- Holds a spring balancer behind a vertical swivel tube, and covers the tube.
- Datum: the tube's axis and lower end. The tube is 40 mm outside and 176.5 mm high.
- Balancer: a round case, 180 mm across and 54 mm wide, centred 117 mm behind the axis at +73.5 mm. Seen from the front, its left face carries screw heads 2.2 mm high. It is pushed in from the rear.
- It hangs on a cross pin 77 mm behind the axis at +163.5 mm. Seen from the front, the pin is 10 mm thick on the left and 13 mm on the right.
- Ribs, 61 mm wide, come off the tube's back at +27.5 and +112.5 mm. A roof lies from +170.5 to +173.5 mm. All are welded in from behind.
- A carriage rises to -22 mm below it.
- Load: 171 N down on the pin, and 3 Nm of tipping.
- 300 a year.

Two walls must hold the pin, and something must join them round the tube. One sheet does both: it is cut flat, then bent by 45°, 90° and 45°. All three bends have a 20 mm inner radius, which fits the tube and lets one roll make them all.

I take 2 mm steel. Half of 171 N on a 10 mm pin presses the sheet with 86 / 20 = 4 MPa, so the thickness serves stiffness and welding. The outside width of 65 mm leaves 61 mm inside, which suits the ribs and gives the balancer's case 3.5 mm on each side. The screw heads on its left face keep 3.5 - 2.2 = 1.3 mm.

The walls end 60 mm behind the axis. Only two ears at the top reach further back to the pin, so the back stays open for the welding torch and the balancer. The pin's holes are 10.3 and 13.3 mm.

The hood is 192 mm high, from -14.5 to +177.5 mm. It covers the tube's whole length and clears the carriage by 7.5 mm. It is powder-coated after welding.

CAD program (CadQuery, mm):

```python
"""Hood. The origin is on the tube's axis at the hood's lower edge, 14.5 mm below the tube's lower end; x points forward.

HOOD_Z and PIN_Z count from a lower level, and only their difference is used.
"""

import math
import cadquery as cq

HEAD_TUBE_D = 40
HOOD_Z, HOOD_H, HOOD_W, HOOD_T = 838, 192, 65, 2
HOOD_BEND_R, HOOD_BEND = HEAD_TUBE_D / 2, 45
HOOD_REAR, EAR_ROOT, EAR_SHOULDER, EAR_POINT = -60, 146, -76, (-132, 180)
HOOD_CORNER_R, EAR_ROOT_R, EAR_TIP_R, EAR_SHOULDER_R = 3, 10, 7, 40
PIN_X, PIN_Z, PIN_D, PIN_PLAY = -77, 1016, 10, 0.3
SHANK_D = 13


def hood_plan(inset, rear):
    """The hood's plan, inset from its outer face: two walls, two flats, and a nose round the tube."""
    r, half = HOOD_BEND_R + HOOD_T - inset, HOOD_W / 2 - inset
    nose = r / math.sin(math.radians(HOOD_BEND))
    knee = nose - half / math.tan(math.radians(HOOD_BEND))
    return (
        cq.Workplane("XY")
        .polyline([(rear, half), (rear, -half), (knee, -half), (nose, 0), (knee, half)])
        .close()
        .extrude(HOOD_H)
        .edges("|Z and (not <X)")
        .fillet(r)
    )


def hood_side(front, pin_d):
    """The hood's outline seen from the side, (x, z), from an ear with its hole to x = front."""
    corners = [((HOOD_REAR, 0), HOOD_CORNER_R), ((HOOD_REAR, EAR_ROOT), EAR_ROOT_R), (EAR_POINT, EAR_TIP_R), ((EAR_SHOULDER, HOOD_H), EAR_SHOULDER_R)]
    side = (
        cq.Workplane("XZ")
        .polyline([(front, 0), (front, HOOD_H), *(at for at, _ in reversed(corners))])
        .close()
        .extrude(HOOD_W, both=True)
    )
    for (x, z), radius in corners:
        side = side.edges("|Y").edges(cq.selectors.NearestToPointSelector((x, 0, z))).fillet(radius)
    pin = (
        cq.Workplane("XZ", origin=(PIN_X, 0, PIN_Z - HOOD_Z))
        .circle((pin_d + PIN_PLAY) / 2)
        .extrude(HOOD_W, both=True)
    )
    return side.cut(pin)


shank = (
    cq.Workplane("XZ", origin=(PIN_X, HOOD_W / 2, PIN_Z - HOOD_Z))
    .circle((SHANK_D + PIN_PLAY) / 2)
    .extrude(HOOD_T)
)

hood = (
    hood_plan(0, EAR_POINT[0])
    .cut(hood_plan(HOOD_T, EAR_POINT[0]))
    .intersect(hood_side(HOOD_W, PIN_D))
    .cut(shank)
)

result = hood
```
